- Job: the frame of a three-finger gripping head. It guides the slider that works the fingers, and carries their outer links.
- Datum: the slider's axis at this part's back face, x toward the elbow.
- Slider: a 13.1 mm round shaft with 23 mm of travel. Its head stops on the front face at x = −14, and its pushrod on the back face. The pushrod's bolt, with a 15 mm head, goes in from the side just behind that face, level with the axis.
- Outer links: 5 mm tongues on 8 mm pins at x = −33, 43.5 mm from the axis, at 120° with one on top. Behind the pin each has a 4 mm thick heel, 12 mm in radius, with two flanks 5.5 mm from the pin, at 13° and 62° to the link.
- The links must stop at 13° and 62° from the axis, and drag with 0.1 N m, adjustable.
- Hand plate: two seats sloping 30° down and outward, with M8 bolts square to them, whose holes open at x = 14.5, y = ±20.0, z = −15.3.
- Worst load: about 260 N from one heel on the 62° stop.
- 20 needed yearly, for indoor use.

A 14 mm thick hub guides the slider in a 13.5 mm bore, 0.4 mm over the shaft. Three hooked arms reach forward to the link pins, each a fork 17 mm wide. The slot is 5.2 mm for a 5 mm tongue: it runs free until the bolt draws the cheeks in, so the bolt sets the drag.

Two ledges on each slot's floor catch the heel. The inner one takes the 260 N, so it is solid out to the arm's throat. The heel lies 2.7 mm deep on it over 4 mm of width, which makes 24 MPa. That is close to what printed layers bear and needs a test.

Two rails, 15 × 6.5 mm, continue the lower arms back over the hand plate. Their upper corners are cut off at z = −7.7 so that the pushrod's bolt can go in over them.

Printed in PLA on its side, the part has layers along both rails and cheeks. Each slot is skimmed, so that all three drag alike.

The part in CadQuery (millimetres):

```python
"""Claw base. Drawn from the brief's datum, with z up."""

import math
import cadquery as cq

CLAW_PIVOT = (-33, 43.5)
FINGERS = (0, 120, 240)  # top, near, far
THREAD, PITCH = 8, 1.25  # M8, ISO form: printed with its piece and then chased clean
CORE = 6.9
NUT_FORM = (7.34, 30)  # pitch diameter and flank angle of every inside thread: M8-6H
PIVOT_HOLE = 8.4  # the rails' holes for their bolts
PILOT_HOLE = 8.2  # steadies a bolt in its fork or in the hand plate, ahead of the thread
FORK = 17
FRICTION_GAP = 5.2  # slot and tongue are skimmed, and run free until the bolt draws the cheeks in: 100 N at a claw
LEAD_IN = 0.5
EDGE = 0.8
BOLT_LENGTH, THREAD_LENGTH = 21.6, 10  # the plain shank reaches through the tongue into the second cheek
PILOT_END = BOLT_LENGTH - THREAD_LENGTH + 1  # under the head: a tapped hole's thread starts clear of the bolt's run-out
CLAW_TURNS = (0, 150, 70)
EAR_BOSS = 0.5  # more depth for a fork's bore
HUB_T, HUB_BLEND = 14, 35
CLAW_R, CLAW_KNEE, CLAW_HEEL, CLAW_THROAT = 8, -17.5, 31.5, 13
CLAW_SLOT = 11  # behind the pivot
LEDGE_X, LEDGE_Z, LEDGE_T = 8, 5.5, 1.2  # the two stops on the floor of each slot: their lips, from the pivot, and the outer lip's thickness
BORE_D = 13.5
RAIL_LENGTH, RAIL_W, RAIL_T, RAIL_CORNER = 57.5, 15, 6.5, 2.5
RAIL_RADIUS, RAIL_PITCH, RAIL_HOLES = 25, 14.5, 3
RAIL_TOP = -7.7  # the pushrod's bolt goes in over it
HEEL_R = 12
HEEL_POCKET = HEEL_R + 0.5  # between a claw's ledges, behind the pivot
ORIGIN, X_AXIS, Y_AXIS, Z_AXIS = (0, 0, 0), (1, 0, 0), (0, 1, 0), (0, 0, 1)


def tan(degrees):
    return math.tan(math.radians(degrees))


def both_sides(half):
    """Corners (x, half width) and their mirror image about the x axis."""
    return half + [(x, -y) for x, y in reversed(half)]


def around(part):
    """A part at each of the three fingers."""
    top, near, far = [part.rotate(ORIGIN, X_AXIS, finger) for finger in FINGERS]
    return top.union(near).union(far)


def star(reach, blend):
    """Three arms as wide as a fork, with hollow flanks between them."""
    arm = cq.Workplane("XY").box(2 * reach, FORK, reach, centered=(True, True, False))
    inner = cq.selectors.BoxSelector((-1, -FORK, -FORK), (1, FORK, FORK))
    return around(arm).edges("|X").edges(inner).fillet(blend)


def rim(faces):
    """The edges round a patch of faces."""
    return [e for f in faces for e in f.Edges() if sum(e.isSame(o) for g in faces for o in g.Edges()) == 1]


def flanks(part):
    """The faces of a star that run along its axis: the arms' cheeks and the hollows between them."""
    flat = []
    for finger in FINGERS:
        a = math.radians(finger)
        flat += part.faces(cq.selectors.ParallelDirSelector(cq.Vector(0, math.cos(a), math.sin(a)))).vals()
    return flat + part.faces("%CYLINDER").filter(lambda f: abs(f.normalAt().x) < 1e-6).vals()


def thread_groove():
    """One turn of the groove of a nut. It starts on +x at z = 0."""
    pitch_d, flank = NUT_FORM
    root, mouth = THREAD / 2 + 0.04, CORE / 2 - 0.04
    helix = cq.Workplane(obj=cq.Wire.makeHelix(PITCH, PITCH, THREAD / 2))
    return (
        cq.Workplane("XZ")
        .polyline(both_sides([(r, PITCH / 4 + way * abs(r - pitch_d / 2) * tan(flank)) for r, way in ((root, -1), (mouth, 1))]))
        .close()
        .sweep(helix, isFrenet=True)
    )


def bolt_socket(mouth, floor):
    """The room for a bolt between two depths under its head: lead-in, pilot, thread and a pointed floor"""
    r, core, step = PILOT_HOLE / 2, CORE / 2, -PILOT_END
    socket = (
        cq.Workplane("XZ")
        .polyline([(0, 1 - mouth), (r + LEAD_IN + 1, 1 - mouth), (r, -mouth - LEAD_IN), (r, step),
                   (core, step + core - r), (core, -floor), (0, -floor - 0.3 * CORE)])
        .close()
        .revolve(360, (0, 0, 0), (0, 1, 0))
    )
    groove = thread_groove()
    for k in range(math.ceil((3 - floor) / PITCH), math.floor(step / PITCH) + 1):
        socket = socket.union(groove.translate((0, 0, k * PITCH)))
    return socket


x, r = CLAW_PIVOT
hook = (
    cq.Workplane("XZ", origin=(0, HUB_T, 0))
    .moveTo(0, 0)
    .lineTo(0, CLAW_HEEL)
    .lineTo(CLAW_KNEE, r + CLAW_R)
    .lineTo(x, r + CLAW_R)
    .threePointArc((x - CLAW_R, r), (x, r - CLAW_R))
    .lineTo(-HUB_T, r - CLAW_R)
    .lineTo(-HUB_T, 0)
    .close()
    .extrude(2 * HUB_T)
)
for u, v, radius in ((0, CLAW_HEEL, CLAW_R / 2), (CLAW_KNEE, r + CLAW_R, CLAW_R), (-HUB_T, r - CLAW_R, CLAW_THROAT)):
    hook = hook.edges("|Y").edges(cq.selectors.NearestToPointSelector((u, 0, v))).fillet(radius)

# The slot for an outer link; its heel swings between two ledges on the floor. The inner one bears the open finger, and is solid out to the throat
slot = (
    cq.Workplane("XZ", origin=(x, FRICTION_GAP / 2, r))
    .polyline([(-CLAW_SLOT, 2 * CLAW_R), (CLAW_SLOT, 2 * CLAW_R), (CLAW_SLOT, CLAW_R), (LEDGE_X, LEDGE_Z + LEDGE_T),
               *both_sides([(LEDGE_X, LEDGE_Z), (HEEL_POCKET, LEDGE_Z)]), (LEDGE_X, -2 * CLAW_R), (-CLAW_SLOT, -2 * CLAW_R)])
    .close()
    .extrude(FRICTION_GAP)
)

# The lead-in round the nose of a fork
fork_mouth = (
    cq.Workplane("XY")
    .polyline(both_sides([(CLAW_R - LEAD_IN - 0.2, FRICTION_GAP / 2 - 0.2), (CLAW_R + LEAD_IN, FRICTION_GAP / 2 + 2 * LEAD_IN)]))
    .close()
    .revolve(160, (0, 0, 0), (0, 1, 0))
    .rotate(ORIGIN, Y_AXIS, 180 - 80)
    .translate((x, 0, r))
)

# The hub's bore, with a lead-in at each mouth
bore_r, half = BORE_D / 2, HUB_T / 2
bore = (
    cq.Workplane("XY", origin=(-HUB_T / 2, 0, 0))
    .polyline([(half + 1, 0), (half + 1, bore_r + LEAD_IN + 1), (half - LEAD_IN, bore_r),
               (LEAD_IN - half, bore_r), (-half - 1, bore_r + LEAD_IN + 1), (-half - 1, 0)])
    .close()
    .revolve(360, (0, 0, 0), (1, 0, 0))
)

# Three hooks, trimmed to a star with hollow flanks
claw = around(hook).intersect(star(2 * r, HUB_BLEND))
claw = claw.newObject(rim(flanks(claw))).fillet(EDGE)
claw = claw.cut(around(slot)).cut(around(fork_mouth)).cut(bore)

rail = (
    cq.Workplane("XY", origin=(-HUB_T / 2, 0, 0))
    .box(RAIL_LENGTH + HUB_T / 2, RAIL_W, RAIL_T, centered=(False, True, True))
    .edges("|Z and >X")
    .fillet(RAIL_CORNER)
    .faces("|Z")
    .edges()
    .fillet(EDGE)
    .faces(">Z")
    .workplane(origin=(0, 0, 0))
    .pushPoints([(RAIL_PITCH * (k + 1), 0) for k in range(RAIL_HOLES)])
    .cskHole(PIVOT_HOLE, PIVOT_HOLE + 2 * LEAD_IN, 90)
)

# A rail continues a lower claw arm: x runs rearward along its middle, and z up through its holes
near_rail, far_rail = [
    rail.rotate(ORIGIN, X_AXIS, -90 if finger < 180 else 90)
    .translate((0, 0, RAIL_RADIUS))
    .rotate(ORIGIN, X_AXIS, finger)
    for finger in FINGERS[1:]
]
over_rails = cq.Workplane("XY", origin=(0, 0, RAIL_TOP)).box(200, 200, 50, centered=(True, True, False))
base = near_rail.union(far_rail).cut(over_rails).union(claw)

# The way of a bolt through a fork: plain in the first cheek, threaded right through the second
fork_bore = bolt_socket(0, FORK + EAR_BOSS + 4 * PITCH)
for finger, turn in zip(FINGERS, CLAW_TURNS):
    base = base.cut(
        fork_bore.rotate(ORIGIN, Z_AXIS, turn)
        .rotate(ORIGIN, X_AXIS, -90)
        .translate((x, FORK / 2, r))
        .rotate(ORIGIN, X_AXIS, finger)
    )

result = base
```
